- Shields the wrist cables where they pass through a fast hollow shaft in a robot's elbow.
- Datum: a shoulder at the bottom of a bore in the forearm's flange. The bore is 32.15 mm in diameter and 24 mm long, and beyond the shoulder it goes on at 28 mm.
- The hollow shaft lies on the same axis. Its bore is 36 mm, it ends 114.3 mm from the shoulder, and it turns at up to 2,080 rpm. It must never touch the part or the cables.
- The part turns with the forearm, ±180°, while the cables inside twist and rub a little.
- No load but the cables. Some grease about.
- One in each robot, 300 a year.

A length of drawn tube does this, 32 mm outside with a 2 mm wall. Its 28 mm bore runs on level with the flange's, so the cables meet no step. Outside, it leaves 2 mm to the spinning shaft.

It is 124 mm long. That carries it 9.7 mm past the shaft's end, so a sagging cable cannot reach the edge that turns.

It is held at one end only, bonded into the 24 mm seat with retaining compound. The seat is 0.15 mm larger than the tube. If the tube sets crooked by all of that, it tilts about the seat's middle, and its free end, 112 mm from there, moves 0.15 × 112 / 24 = 0.7 mm, which the 2 mm gap allows.

I saw it from 6061 tube and tumble it to round the edges. Hard anodising then gives a surface that the cables won't wear through.

CAD program (FreeCAD, mm):

```python
"""J4 cable tube. Its free end lies on z = 0, and the end at the flange's shoulder on z = 124.

j4_tube's start and end are the places of these two ends along the forearm; only their difference counts here.
"""

import FreeCAD as App
import Part
from FreeCAD import Vector

j4_tube = dict(d=32, wall=2, start=188, end=312)  # bonded in with retaining compound


def rod(d, start, end, bore=0):
    body = Part.makeCylinder(d / 2, end - start, Vector(0, 0, start))
    if bore:
        body = body.cut(Part.makeCylinder(bore / 2, end - start, Vector(0, 0, start)))
    return body


d = j4_tube["d"]
bore_d = j4_tube["d"] - 2 * j4_tube["wall"]
start = 0
end = j4_tube["end"] - j4_tube["start"]

result = rod(d, start, end, bore=bore_d)
Part.show(result)
```
